A small black ABS servo for model cars needs a mark on its side that an owner can read before ordering a spare, 200,000 a year. The side wall is flat, 14.7 mm high and about 25 mm long between its rounded corners. Measured from a point 8.5 mm above the wall's lower edge and 12.4 mm from the end of the case where the lead comes out, a boss inside joins the wall over a patch 3 mm wide, its middle 0.1 mm nearer that end, that runs from 0.8 to 4.8 mm higher, where the surface may show a sink mark to be covered. The servo is used outdoors and gets wet, and the tray beside it leaves 0.8 mm.

The mark has to stay readable when wet, so it is PET film and not paper. The film is 0.1 mm thick, self-adhesive, and takes little of the 0.8 mm beside the case.

It is a disc 12 mm across. Centred on the given point, it stays on the wall, with 0.2 mm to the upper edge and 2.5 mm to the lower one. The far corners of the sink patch lie about 5.1 mm from the centre, inside the 6 mm radius, so the disc hides the whole patch.

A round outline has no corners to lift. One stroke of a steel-rule die cuts it.

The part in build123d (millimetres):

```python
"""Side sticker."""

from build123d import *

FILM = 0.1  # the sticker's thickness
STICKER_D = 12.0


def level(z):
    return Plane.XY.offset(z)


def discs(places, d, z):
    with BuildSketch(level(z), mode=Mode.PRIVATE) as outline:
        with Locations(*places):
            Circle(d / 2)
    return outline.sketch


with BuildPart() as sticker:
    extrude(discs([(0, 0)], STICKER_D, 0), FILM)

result = sticker.part
```
